On a conveyor for pallet stacks, the chains pull the outermost beam inward. A strut holds that beam off the next cross beam.

- It fits between two upright faces 1,010 mm apart and is welded to both.
- The cross beam is 80 mm high; the strut's top must be level with the beam's top.
- Chain pull: up to 2.9 kN along each strut.
- People step on it: 1 kN at mid-length. Half of the struts carry a light sensor on a side tab, 870 mm from the cross beam, and may not sag more than 2 mm under that step.
- The hall is hosed down with detergent.
- Required: 40 a year.

The foot on the strut, not the chain, sizes this piece. I take square tube 40 × 40 × 3 mm in 304, sawn to 1,010 mm and pickled after welding.

With 1 kN in the middle, and no help counted from the end welds, it sags 1.2 mm and sees 54 MPa. A 30 × 30 × 2 tube would stand the stress but sag 3.9 mm, well over the 2 mm allowed. Along its length, 2.9 kN on about 420 mm² is only 7 MPa. Euler's buckling load is some sixty times as much, but 304 yields at about 210 MPa, so the tube would give way at between twenty and thirty times the chain's pull.

A square section gives the sensor's tab a flat upright side to be welded to. The ends are cut square and the weld runs all round, which also shuts the tube against wash water. It needs no holes.

The part in CadQuery (millimetres):

```python
"""Brace."""

import cadquery as cq

LEG = 40
CONVEYOR_LONG = 2960
BEAM_WIDE = 40
BEAM_WALL = 3
CROSS_BEAM_X = 400
FORK_THICK = 10


def box_tube(width, height, wall, long):
    outer = cq.Workplane("XY").box(long, width, height).edges("|X").fillet(2 * wall)
    inner = (
        cq.Workplane("XY")
        .box(long, width - 2 * wall, height - 2 * wall)
        .edges("|X")
        .fillet(wall)
    )
    return outer.cut(inner)


INNER_END = CONVEYOR_LONG / 2 - BEAM_WIDE
BRACE_X = (CROSS_BEAM_X + BEAM_WIDE / 2, INNER_END - FORK_THICK)
width = LEG
height = LEG
wall = BEAM_WALL
long = BRACE_X[1] - BRACE_X[0]

result = box_tube(width, height, wall, long)
```
